A cart's bumper band ends on a lever that swings about an upright 16 mm pin, and two of these parts, one above and one below the lever, hold the pin and stop the lever at rest. Measured from the pin's axis, the chassis bulkhead is 60 mm behind and the band's inner face 19 mm outboard, ending 27 mm behind the pin and turning with the lever by up to 35°. At rest the lever's ear presents a flat face 19 mm behind the pin, spanning 27 to 79 mm inboard, which must land on the part. A knock puts up to 1 kN on the pin, shared by both parts. Floor dirt and damp mopping are normal. Production takes 1,200 a year.

Pin hole and stop face have to keep their distance from each other, so both are cut in one flat piece: 8 mm S235 plate, laser-cut and welded on edge to the bulkhead.

Round the 16 mm hole the outline lies 16 mm outboard of the axis and reaches 16.8 mm from it at the rear outboard rounding, which leaves 3 mm to the band at rest and 2.2 mm as it turns. The plate reaches inboard to 53 mm, and its front edge there lies 19 mm behind the pin, so the ear lands on 23 mm of straight edge. The root on the bulkhead is 45 mm wide. A 500 N side load at 60 mm gives 30 N m on a section modulus of 2,700 mm³, or 11 N/mm², so the width is set by the stop and not by strength. Radii of 14 mm keep the nose free of sharp corners.

The model, in CadQuery:

```python
"""Bumper lug, in the cart's coordinates: the front is toward -x, outboard is +y, and the pin's axis stands at x = -509, y = 293. z = 0 is the middle of the plate's thickness."""

import cadquery as cq

PLATE = 8
LIGHT = 5
BULKHEAD_X = -449
TILLER_PIN_D = 16
HUB_D = 28
BAND_T = 8
BAND_Y = 320
BUMPER_X = -490
BUMPER_PIVOT = (BUMPER_X - LIGHT - HUB_D / 2, BAND_Y - BAND_T - LIGHT - HUB_D / 2)
LEVER_STOP_Y = (240, 270)


(x, y), (inner, outer) = BUMPER_PIVOT, LEVER_STOP_Y

# corners (u, v, radius), with radius 0 where they are sharp
corners = [
    (BULKHEAD_X, inner, 0),
    (BULKHEAD_X, y - 8, 0),
    (x + 36, y - 8, 6),
    (x + 7, y + 16, 14),
    (x - 16, y + 16, 14),
    (x - 16, y - 16, 14),
    (BUMPER_X, outer + 3, 3),
    (BUMPER_X, inner, 3),
]

lug = (
    cq.Workplane("XY")
    .polyline([(u, v) for u, v, _ in corners])
    .close()
    .pushPoints([BUMPER_PIVOT])
    .circle(TILLER_PIN_D / 2)
    .extrude(PLATE / 2, both=True)
)
for u, v, radius in corners:
    if radius:
        lug = lug.edges(cq.selectors.NearestToPointSelector((u, v, 0))).fillet(radius)

result = lug
```
